Behind the tinted front glass of a shaker's door, a plate carries the glass, handle and display, and comes off with them for service. Datum: x from the middle, y back from the cabinet's front, z from the bench.

- It sits inside the door's rim: x = ±533 mm, z = 217 to 648 mm.
- The glass lies at y = -58 mm, level with the rim. Two posts behind end at y = -56 mm; M5 fixings pass through them at x = ±308, z = 255 and 600.
- Window: 590 x 240 mm, centred at z = 430.
- Handle: M6 bolts at x = ±281, z = 600; 80 N pull in all.
- Display board on M3 stand-offs: x = 350 and 510, z = 391 and 557. Readouts, 50 x 19 mm: x = 391, z = 478 and 532.
- Eleven 15 mm touch pads reach the glass: x = 453, z = 423 to 535 every 28; around z = 479 and 535, x = 476 (11 above and below) and x = 499.
- 800 yearly.

The plate lies between the posts and the glass, which are 2 mm apart, so it is 2 mm sheet and its front comes level with the rim. The glass then has one flat bed. There are no bends. The outline is 1064 x 429 mm, which leaves 1 mm to the rim all round; the glass covers the gap. A gap of 0.2 mm would be too little: the plate's powder coat takes about 0.08 mm of it on each edge, and a folded rim a metre long can stray by more than the 0.12 mm left, so the plate might not go in.

Aluminium 5052-H32 is light for a door and soft enough to press studs, stand-offs and nuts into. They are fixed in the plate, so it can be lifted off complete once four nuts are undone from inside the door and the display's cable is unplugged. It is laser cut and powder coated black, to disappear behind the tinted glass.

The handle's pull has a short way to go: 40 N at each bolt, 27 mm from the nearest stud, is 1.1 N m.

Metal in front of the touch pads would screen them, so each has a 16 mm hole, 0.5 mm clear all round. The narrowest web between these holes is 6 mm. One opening of 90 x 152 mm shows both readouts.

The part in build123d (millimetres):

```python
"""Door face."""

from build123d import *

def both(*places):
    """Each place and its mirror image across x = 0, the left one first."""
    return [(side * x, *rest) for x, *rest in places for side in (-1, 1)]


SIDES = (-1, 1)
RIM_GAP = 1  # all round, for powder coat and the rim's folding tolerance
HALF = 535
TOP = 650
DOOR_Z = 215
DOOR_BACK = -14
DOOR_T = 2
RIB_D = 40
DOOR_MID = (DOOR_Z + TOP) / 2
FACE_BACK = DOOR_BACK - DOOR_T - RIB_D
FACE_Y = FACE_BACK - DOOR_T
WINDOW_X = 295
WINDOW_Z = 430
WINDOW_H = 240
READOUT = (391, 474)
READOUT_SIZE = (90, 152)
KEY_D, KEY_X, KEY_PITCH = 15, 453, 28
KEY_ROWS = (535, 535 - 2 * KEY_PITCH)
KEYS = [(KEY_X, KEY_ROWS[0] - k * KEY_PITCH) for k in range(5)]
KEYS += [(KEY_X + x, row + z) for row in KEY_ROWS for x, z in ((23, 11), (23, -11), (46, 0))]
DISPLAY = (430, 474)
DISPLAY_HOLES = (160, 166)
DISPLAY_POSTS = [(DISPLAY[0] + i * DISPLAY_HOLES[0] / 2, DISPLAY[1] + j * DISPLAY_HOLES[1] / 2) for i in SIDES for j in SIDES]
STANDOFF_D = 4.2
HANDLE_X = 281
HANDLE_Z = 600
RIB_X = 308
FACE_STUDS = both((RIB_X, 255), (RIB_X, HANDLE_Z))  # the face comes off with glass, handle and display
X = Vector(1, 0, 0)
Y = Vector(0, 1, 0)
CUT = Mode.SUBTRACT


def raise_sketch(sketch, axis, span, mode):
    plane = Plane.YZ if axis == X else Plane.XZ if axis == Y else Plane.XY
    extrude(Pos(axis * span[0]) * (plane * sketch), span[1] - span[0], dir=axis, mode=mode)


def pads(axis, places, size, span, radius=0, mode=Mode.ADD):
    with BuildSketch() as drawn, Locations(*places):
        RectangleRounded(*size, radius) if radius else Rectangle(*size)
    raise_sketch(drawn.sketch, axis, span, mode)


def rounds(axis, places, d, span, mode=Mode.ADD):
    with BuildSketch() as drawn, Locations(*places):
        Circle(d / 2)
    raise_sketch(drawn.sketch, axis, span, mode)


def holes(axis, places, d, span):
    rounds(axis, places, d, span, CUT)


WINDOW, WINDOW_SIZE = (0, WINDOW_Z), (2 * WINDOW_X, WINDOW_H)

with BuildPart() as p:
    span = (FACE_Y, FACE_BACK)
    pads(Y, [(0, DOOR_MID)], (2 * (HALF - DOOR_T - RIM_GAP), TOP - DOOR_Z - 2 * (DOOR_T + RIM_GAP)), span)
    pads(Y, [WINDOW], WINDOW_SIZE, span, mode=CUT)
    pads(Y, [READOUT], READOUT_SIZE, span, 2, CUT)
    holes(Y, KEYS, KEY_D + 1, span)
    holes(Y, DISPLAY_POSTS, STANDOFF_D, span)
    holes(Y, FACE_STUDS, 5, span)
    holes(Y, both((HANDLE_X, HANDLE_Z)), 8.7, span)

result = p.part
```
